A winch is screwed to a stiff plate on a waist belt, and this piece fills the gap between them so that nothing rattles or buzzes against the wearer. The plate is 76 mm square; from its centre, four round spacers 6 mm across and 1 mm high stand at x ±20, y −25 and +17, and the winch's four feet, 8 mm across, are screwed down hard on them, level with its flat back, which spans y −17 to 9. The spacers carry the cord's 150 N, so this piece bears only its own squeeze, in sweat and body heat; 40 are needed a year.

The gap is fixed at 1 mm by the spacers, so the thickness sets the squeeze. Sheet of 1.2 mm is pressed by 0.2 mm, or 17%, which keeps it in contact without holding the feet off their spacers. I choose soft closed-cell silicone sponge, because sweat and warmth don't harm it and its cells give way: at 17% it presses with about 0.02 MPa, which is 26 N over the 50 by 26 mm of flat back, and the four screws hold that easily. Solid silicone keeps its volume and can't flow out of so wide and thin a gap, so it would bow the plate instead. It is cut flat by laser, so 40 a year need no tool.

The outline is 50 by 52 mm, which is 5 mm beyond the spacers' centres, with corners of radius 5 round those centres. Each hole is 6.4 mm, 0.2 clear of its spacer all round, and leaves 1.8 mm of rubber outside it. The four spacers also keep the piece in place, so it needs no glue.

The model, in CadQuery:

```python
"""Damper."""

import cadquery as cq

PRINT_GAP = 0.2
PLATE_Z = -12
PLATE_Y = 6
DAMPER_T = 1.2
SPACER_D = 6
MOUNT_HOLES = [(z, y) for z in (-32, 8) for y in (-19, 23)]  # the winch's feet, from the winch's own origin


def plate_holes():
    """The winch's feet from the middle of the belt plate; each has a twin, so that one plate serves both sides."""
    return [(z - PLATE_Z, y - PLATE_Y) for z, y in MOUNT_HOLES]


def damper():
    holes = plate_holes()
    return (
        cq.Workplane("XY")
        .center(0, (holes[0][1] + holes[1][1]) / 2)
        .rect(holes[-1][0] - holes[0][0] + 10, holes[1][1] - holes[0][1] + 10)
        .extrude(DAMPER_T)
        .edges("|Z")
        .fillet(5)
        .faces(">Z")
        .workplane(origin=(0, 0, 0))
        .pushPoints(holes)
        .hole(SPACER_D + 2 * PRINT_GAP)
    )


result = damper()
```
